A robot carries a 0.85 kg scanner by its handle, between two flat bracket walls. Design the pad between the left wall and the handle.

Coordinates: x forward, y up along the handle, z from the scanner's middle plane; the left side is negative.

- Wall: flat, at z = −28 mm. The pad is bonded to it.
- The right wall, at z = +28 mm, bears a mirrored pad that presses back. A second pair of pads, at (−40, 173), keeps the scanner from pivoting.
- Handle: half-width 20 mm in z. It runs from x = −94 to −43 mm at y = 104, and from −88 to −41 mm at y = 130. Its section is a superellipse with exponent 3.
- Bracket rods, 10 mm thick, cross at (−30, 118) and (−104, 112). The wall's edge is at y = 96, and a window in it starts at y = 142.
- Screws draw the wall home to its fixed place. The pad alone must then hold the bare PC-ABS handle without marking it, through 2 g.
- 1,500 a year.

The walls close to a fixed distance, so the grip has to come from the pad's own squeeze. Rubber does that without scratching. Its compound must be free of plasticiser that migrates, which can stain or craze PC-ABS. A compression-moulded nitrile block can also take the handle's shape directly.

The hollow is the handle's own surface, set 0.4 mm too close. Over the crest 8.4 mm of rubber remain. With a modulus of about 4 MPa, 0.4 mm of squeeze in on average 9 mm of rubber, over roughly 1,000 mm², presses with some 180 N. At a friction of 0.5 this one side holds about 90 N, against 17 N at 2 g. The true figure depends on the rubber's hardness and should be tested.

The block is 36 × 28 mm, centred at (−66, 121), which keeps it clear of rods, wall edge and window. It covers only the handle's broad flank, yet the curved hollow also stops the handle from sliding forward or back. Corners are rounded by 4 mm, and the sides lean by 2° for the mould.

CAD program (CadQuery, mm):

```python
"""Left jaw."""

import math
import cadquery as cq

SHELL_DRAFT = 2
HANDLE = [(42, -114, -40, 24, 3, 3), (60, -114, -32, 27, 3, 3), (74, -106, -30, 24, 3, 3), (88, -98, -38, 21, 3, 3), (104, -94, -43, 20, 3, 3), (130, -88, -41, 20, 3, 3), (160, -80, -34, 20, 3, 3)]
MOUNT_W = 56
JAW, JAW_SQUEEZE = (-66, 121, 36, 28, 13), 0.4  # x, y, length, height, reaches in to


def arch(x, y0, y1, high, n0, n1, rake):
    """Half a section across x, from the parting at z = 0 up to high. It leans in by the draft, and along x by rake."""
    y, half = (y0 + y1) / 2, (y1 - y0) / 2
    lean = math.tan(math.radians(SHELL_DRAFT)) * high
    fine = []
    for k in range(201):
        t, power = k * math.pi / 200, 2 / (n1 if k < 100 else n0)
        rise = math.sin(t) ** power if 0 < k < 200 else 0
        z = high * rise
        fine.append(cq.Vector(x + rake * z, y + (half - lean * rise) * math.copysign(abs(math.cos(t)) ** power, math.cos(t)), z))
    run = [0]
    for a, b in zip(fine, fine[1:]):
        run.append(run[-1] + (b - a).Length)
    points = [fine[0]]
    for k in range(1, 12):
        s = run[-1] * k / 12
        i = sum(d <= s for d in run) - 1
        points.append(fine[i] + (fine[i + 1] - fine[i]) * ((s - run[i]) / (run[i + 1] - run[i])))
    points.append(fine[-1])
    ways = [cq.Vector(way * rake * high, -lean, way * high).normalized() * (run[-1] / 12) for way in (1, -1)]
    return cq.Wire.assembleEdges([
        cq.Edge.makeSpline(points, tangents=ways, parameters=list(range(13)), scale=False),
        cq.Edge.makeLine(fine[-1], fine[0]),
    ])


def even(rows, count=22):
    """Rows at even steps, on curves that pass through the given ones without overshooting."""
    steps = [math.hypot(b[0] - a[0], max(abs(v - u) for u, v in zip(a[1:4], b[1:4]))) for a, b in zip(rows, rows[1:])]
    rates = [[(v - u) / h for u, v in zip(a, b)] for a, b, h in zip(rows, rows[1:], steps)]
    slopes = [rates[0], *([2 * p * q / (p + q) if p * q > 0 else 0 for p, q in zip(a, b)] for a, b in zip(rates, rates[1:])), rates[-1]]
    out = []
    for i in range(count):
        s, k = i * sum(steps) / (count - 1), 0
        while k < len(steps) - 1 and s > steps[k]:
            s, k = s - steps[k], k + 1
        t, h = s / steps[k], steps[k]
        out.append([(1 + 2 * t) * (1 - t) ** 2 * a + t * (1 - t) ** 2 * h * p + t * t * (3 - 2 * t) * b + t * t * (t - 1) * h * q for a, b, p, q in zip(rows[k], rows[k + 1], slopes[k], slopes[k + 1])])
    return out


def half_body(rows):
    """A smooth half body through the rows."""
    laid = even(rows)
    rake = math.tan(math.radians(1))
    sections = [arch(*r, rake * (1 - 2 * k / (len(laid) - 1))) for k, r in enumerate(laid)]
    return cq.Workplane(obj=cq.Solid.makeLoft(sections))


def upright(rows):
    return [(y, -front, -back, high, n1, n0) for y, back, front, high, n0, n1 in rows]


def jaw_block():
    x, y, length, height, inner = JAW
    outline = cq.Sketch().rect(length, height).vertices().fillet(4).reset()
    return (
        cq.Workplane("XY", origin=(x, y, inner))
        .placeSketch(outline)
        .extrude(MOUNT_W / 2 - inner, taper=2)
    )


def jaw_hollow():
    return (
        half_body(upright(HANDLE))
        .rotate((0, 0, 0), (0, 0, 1), 90)
        .translate((0, 0, -JAW_SQUEEZE))
    )


result = jaw_block().cut(jaw_hollow()).mirror("XY")
```
